This bearing sits in the end of an autoclave's lid beam and turns on a hardened steel journal of 23.88 mm, 15,000 times open and shut, with 21 kg hanging 236 mm to one side and at times 150 N on the beam 504 mm out. Heights are from the lug under the post: a 32 mm shoulder carries the bearing at 98 mm, the beam's end has a 29 mm hole from 107 to 138 mm, and a washer at 138.5 mm takes the clamped beam's 13 kN. It also stops the swing at 105° against a fixed dog, which stands between 16.15 and 20 mm radius up to 106.5 mm and spans 90° to 150°, anticlockwise from the beam's outer end when shut; the beam opens anticlockwise, its shut position is set elsewhere, the stop may see 76 N m, and we need 1,500 a year.

Aluminium bronze runs on hardened steel without seizing and is strong enough to take the stop as well. The bush is turned, and its notch is milled.

The bore is turned to 24 mm, 0.12 mm over the journal. Pressing the bush into the beam closes it by about 0.06 mm, which leaves about 0.06 mm to run with. Above the notch 30.5 mm of it is a full ring. Lid and lean tilt it with 21 × 9.81 × 0.236 + 150 × 0.504 = 124 N m, a peak pressure of 6 × 124,000 / (24 × 30.5²) = 33 MPa.

A 40 mm flange, 9 mm thick, fills the space between shoulder and beam. It is cut away from −15° to 153°. The edge at −15° reaches the dog after 105°, and the other stays 3° clear when shut, so the dog never holds the beam short of home.

The body is 0.08 mm over its hole and pressed in with retaining compound, as the stop twists the joint: 76 N m at 14.5 mm radius makes 1.9 MPa. Its top is flush with the beam, so both meet the washer.

The part in build123d (millimetres):

```python
"""Pivot bush. z = 0 is 8 mm above the lug, and x points to the beam's outer end."""

from build123d import *

POST_D = 40
SWING = 105
END_LOW = 99
END_HIGH = 130
JOURNAL = 24
BUSH_D = 29
BUSH_FLANGE = 9
DOG_FROM = 90
DOG_ARC = 60
CUT = Mode.SUBTRACT


def turned(points):
    with BuildPart() as part:
        with BuildSketch(Plane.XZ):
            Polygon(*points, align=None)
        revolve(axis=Axis.Z)
    return part.part


PRESS = 0.08
BUSH_LOW = END_LOW - BUSH_FLANGE
BUSH_CUT = (DOG_FROM - SWING, DOG_FROM + DOG_ARC + 3)


def sector(start, end, low, high):
    return Location((0, 0, low), (0, 0, start)) * Solid.make_cylinder(POST_D, high - low, angle=end - start)


BUSH = [(POST_D / 2, BUSH_LOW), (POST_D / 2, END_LOW), ((BUSH_D + PRESS) / 2, END_LOW), ((BUSH_D + PRESS) / 2, END_HIGH - 1), (BUSH_D / 2 - 0.5, END_HIGH)]
NOTCH_H = BUSH_FLANGE + 0.5

with BuildPart() as part:
    add(turned([(JOURNAL / 2, BUSH_LOW), *BUSH, (JOURNAL / 2, END_HIGH)]))
    add(sector(*BUSH_CUT, BUSH_LOW, BUSH_LOW + NOTCH_H), mode=CUT)  # the dog runs here

result = part.part
```
